A toy robot's round chest, 15.5 mm in outside radius with a 1.3 mm wall, has a window at the front for a panel in another colour. The chest is two shells that close from above and below on a level seam through its centre. Measured from that centre, the window is 8.0 mm wide at the seam, ends in a round top 11.9 mm up and a straight foot 6.7 mm down, and its sides close in by 3 degrees each way from the seam. Inside the shells, a cross rib stands 11.65 mm ahead of the centre on each side of the window, but not behind it. Children will press on the panel and pick at its edges, and it must not come out while the shells are shut. We need 100,000 a year.

Glue or a snap would cost a step or a risk, and the shells close round the window anyway, so they can trap the panel. It is an ABS moulding with an ear on each side at the seam, reaching 1.4 mm past the edge. The ears lie between the shells' inner face and the cross rib, with 0.1 to 0.15 mm of room, so the panel can go neither out nor in.

The outline is 7.8 mm wide and 18.4 mm high, 0.1 mm inside the window all round, and follows its 3 degree sides. Fins behind the edges carry the ears back to the rib.

The face is a 1.4 mm skin that stands 0.4 mm proud of the chest. Its field is sunk by 0.2 mm inside a 0.6 mm border.

CAD program (build123d, mm):

```python
"""Chest panel. The chest's centre lies at y = -16.5, z = 0; the front looks toward -y, and z is up."""

import functools
import math
from build123d import *

SIDES = (1, -1)
wall, rib = 1.3, 1.0
rib_draft = 0.6
gap = 0.1  # round a piece that is shut in
chest_y = -16.5
chest_r = 15.5
panel_w, panel_top, panel_bottom, panel_proud, panel_back = 7.8, 11.8, -6.6, 0.4, -28.3
panel_taper = 3  # degrees, for the moulds to shut off on the window's edges
ear_reach = 1.4  # of the panel, behind the shells
saddle_y = -22.5


def tan(degrees):
    return math.tan(math.radians(degrees))


def block(x0, x1, y0, y1, tip, root, lean=rib_draft):
    """A rib or pocket that has these sizes at the height tip, and widens toward root."""
    def outline(z, more):
        return Wire.make_polygon([(min(x0, x1) - more, y0 - more, z), (max(x0, x1) + more, y0 - more, z), (max(x0, x1) + more, y1 + more, z), (min(x0, x1) - more, y1 + more, z)])
    return Solid.make_loft([outline(tip, 0), outline(root, abs(root - tip) * tan(lean))], ruled=True)


def panel_outline(more):
    """The chest panel from the front, widest at the seam."""
    half, lean = panel_w / 2 + more, tan(panel_taper)
    crown = half - lean * (panel_top - panel_w / 2)
    with BuildSketch() as outline:
        with BuildLine():
            foot, shoulder = Vector(half + lean * panel_bottom, panel_bottom - more), Vector(crown, panel_top + more - crown)
            Polyline(shoulder, (half, 0), foot, (-foot.X, foot.Y), (-half, 0), (-shoulder.X, shoulder.Y))
            ThreePointArc(shoulder, (0, panel_top + more), (-shoulder.X, shoulder.Y))
        make_face()
    return outline.sketch


def panel_prism(more):
    return Solid.extrude(Plane.XZ.offset(-saddle_y + 1) * panel_outline(more).face(), (0, -10, 0))


@functools.cache
def make_chest_panel():
    with BuildPart() as field:
        add(panel_prism(-0.6))
        with Locations((0, chest_y, 0)):
            Sphere(chest_r + panel_proud - 0.2, mode=Mode.SUBTRACT, rotation=(0, 90, 90))
    with BuildPart() as ears:
        add([block(side * (panel_w / 2 - rib), side * (panel_w / 2 + ear_reach), panel_back - 4, panel_back, -3, 3, 0) for side in SIDES])
        with Locations((0, chest_y, 0)):
            Sphere(chest_r - wall - gap, mode=Mode.INTERSECT)
    with BuildPart() as panel:
        with Locations((0, chest_y, 0)):
            Sphere(chest_r + panel_proud)
            Sphere(chest_r + panel_proud - 1.4, mode=Mode.SUBTRACT)
        with BuildPart(mode=Mode.ADD):  # two fins behind its edges carry the ears
            add([block(side * (panel_w / 2 - rib - 0.6), side * panel_w, panel_back - 4, panel_back, -10, 10, 0) for side in SIDES])
            with Locations((0, chest_y, 0)):
                Sphere(chest_r - 0.3, mode=Mode.INTERSECT)
        add(panel_prism(0), mode=Mode.INTERSECT)
        add(field.part, mode=Mode.SUBTRACT)
        add(ears.part)
    return panel.part


result = make_chest_panel()
```
